In a toy quadcopter the user presses a springy lid, and the power switch sits on a board well below it. This part carries the push down. Heights are from the top of the switch's button.

- Button: 3.5 mm across, travel 0.25 mm, 4 N.
- Guide: a round bore, 2.4 mm wide at its top, from 10.2 to 14.4, in line with the button.
- Lid: its underside is at 18.5 at rest and can come down 1.6 mm.
- The lid's tolerances must not keep the switch pressed.
- The part is dropped in from above before the lid goes on, and must not fall through the guide.
- 100,000 a year are needed.

A plain headed pin does this, moulded in ABS, which is stiffer than polypropylene. It is 18.1 mm long, so 0.4 mm stays free under the lid. The switch closes after 0.4 + 0.25 = 0.65 mm of the lid's 1.6 mm.

The stem is a single taper, from 1.9 mm across at its tip to 2.26 mm under the head, and runs freely in the guide with about 0.2 mm of play. A stem of two cones, the upper one starting at 2.05 mm just below the guide, would have a little more play but wouldn't draw cleanly out of the mould: 9.2 mm above the tip it would step in from 2.09 to 2.05 mm, an undercut of 0.02 mm a side. As a slender column it would buckle at about π² x 2,200 x 0.64 / 18.1² = 42 N, ten times the switch's force.

The head is 4.4 mm wide and 1 mm thick. It can't pass the bore, and it gives the tilting lid a broad place to press. Its underside starts 2.7 mm above the guide, so it never lands there.

CAD program (build123d, mm):

```python
"""Switch plunger. Carries a push on the rear of the lid down to the power switch. The top of the switch's button, where the brief's heights start, is at z = 50.8"""

import math
from build123d import *

WALL = 0.7  # polypropylene airframe
DRAFT = math.tan(math.radians(0.6))
LID_Z = 70
BOARD_T = 0.8
BOARD_Z = 45
BOARD_TOP_Z = BOARD_Z + BOARD_T
SWITCH_H = 5
PLUNGER_D = 2.2
PLUNGER_HEAD_D = 4.4
PLUNGER_SLACK = 0.4  # under the lid, so that no stack of tolerances holds the switch down


def post(d, root_z, end_z):
    """A drafted round, d across at its free end."""
    length = abs(end_z - root_z)
    return Solid.make_cone(d / 2 + DRAFT * length, d / 2, length, Plane((0, 0, root_z), z_dir=(0, 0, end_z - root_z)))


def pin(d, z0, z1):
    """A straight round between two heights."""
    return Solid.make_cylinder(d / 2, abs(z1 - z0), Plane.XY.offset(min(z0, z1)))


top = LID_Z - WALL - PLUNGER_SLACK
with BuildPart() as plunger:
    add(post(PLUNGER_D - 0.3, top - 1, BOARD_TOP_Z + SWITCH_H))  # one taper from head to tip, so that it draws out of the mould
    add(pin(PLUNGER_HEAD_D, top - 1, top))

result = plunger.part
```
